On the rear end of a robot joint's motor shaft, a ring magnet of 16 × 21 × 1 mm must turn under a sensor chip at up to 3,030 rpm, without disturbing a second magnet on the axis. Rearward from the shaft's end face: the shaft offers a 7.99 mm bore with a small bearing 3.4 mm inside it; a 4.98 mm shaft runs through at another speed and carries a disc magnet, 4 mm across, at 0.8 to 2.8; a fixed boss, 18 mm outside with a 13.2 mm bore, surrounds the end up to 0.9, and a wave washer with a 12.5 mm bore lies still inside it up to 0.3; the ring's front face belongs at 2.1, and the chip begins at 3.8. The holder must come off again for service. Quantity: 1,500 a year, in dry air.

The ring magnet has its poles on one face, so the holder should close the flux behind it. 430 is a magnetic stainless steel and does that, and it also screens the ring from the disc on the axis. The part is turned, plug first, then tumbled and passivated.

An 8 mm plug, 3.3 mm long, presses into the shaft and stops 0.1 mm short of the small bearing. A 12 mm collar seats on the shaft's end and clears the fixed boss by 0.6 mm and the wave washer by 0.25 mm.

The flange is 21 mm across, as large as the ring, and 0.8 mm thick. It passes the boss with 0.4 mm, and a puller can grip its rim. A 15.96 mm spigot centres the ring for bonding. Around the disc magnet the bore opens to 10 mm, which keeps steel 3 mm away from its side; only at its front edge does the narrower bore come within 1.2 mm. The 6.4 mm bore clears the inner shaft by 0.7 mm.

The part in OpenSCAD (millimetres):

```openscad
// Magnet holder. Back iron of the rotor's ring, and a screen between it and the disc magnet on the axis. A puller draws it by the rim of its flange.
//
// z = 0 is the plug's front end and z points to the rear, so the shaft's end face lies at z = 3.3.
// A name that ends in _S is a station along the joint's axis; the shaft's end face is at station 47.9.

$fn = 96;

BREAK = 0.2;
LEAD = 0.3;
BOND_GAP = 0.04;
SHAFT_END_S = 47.9;
SMALL_BEARING = [5, 8, 2.5];
OUTPUT_MAGNET_S = 48.7;
RING_MAGNET = [16, 21, 1];
RING_MAGNET_S = 50;
HOLDER_S = 44.6;
HOLDER_BORE = 6.4;
HOLDER_COLLAR_D = 12;
HOLDER_ROOM_D = 10;
HOLDER_FLANGE_T = 0.8;
HOLDER_FLANGE_S = RING_MAGNET_S - HOLDER_FLANGE_T;
HOLDER_END_S = RING_MAGNET_S + RING_MAGNET[2];

// The half section that is revolved about z, as points (radius, station).
module holder_section() {
    plug_r = SMALL_BEARING[1] / 2;
    collar_r = HOLDER_COLLAR_D / 2;
    flange_r = RING_MAGNET[1] / 2;
    seat_r = (RING_MAGNET[0] - BOND_GAP) / 2;
    room_r = HOLDER_ROOM_D / 2;

    polygon([
        [HOLDER_BORE / 2, HOLDER_S],
        [plug_r - LEAD, HOLDER_S],
        [plug_r, HOLDER_S + LEAD],
        [plug_r, SHAFT_END_S],
        [collar_r - BREAK, SHAFT_END_S],
        [collar_r, SHAFT_END_S + BREAK],
        [collar_r, HOLDER_FLANGE_S],
        [flange_r, HOLDER_FLANGE_S],
        [flange_r, RING_MAGNET_S],
        [seat_r, RING_MAGNET_S],
        [seat_r, HOLDER_END_S - LEAD],
        [seat_r - LEAD, HOLDER_END_S],
        [room_r + BREAK, HOLDER_END_S],
        [room_r, HOLDER_END_S - BREAK],
        [room_r, OUTPUT_MAGNET_S],
        [HOLDER_BORE / 2, OUTPUT_MAGNET_S]
    ]);
}

module holder() {
    rotate_extrude()
        translate([0, -HOLDER_S])
            holder_section();
}

holder();
```
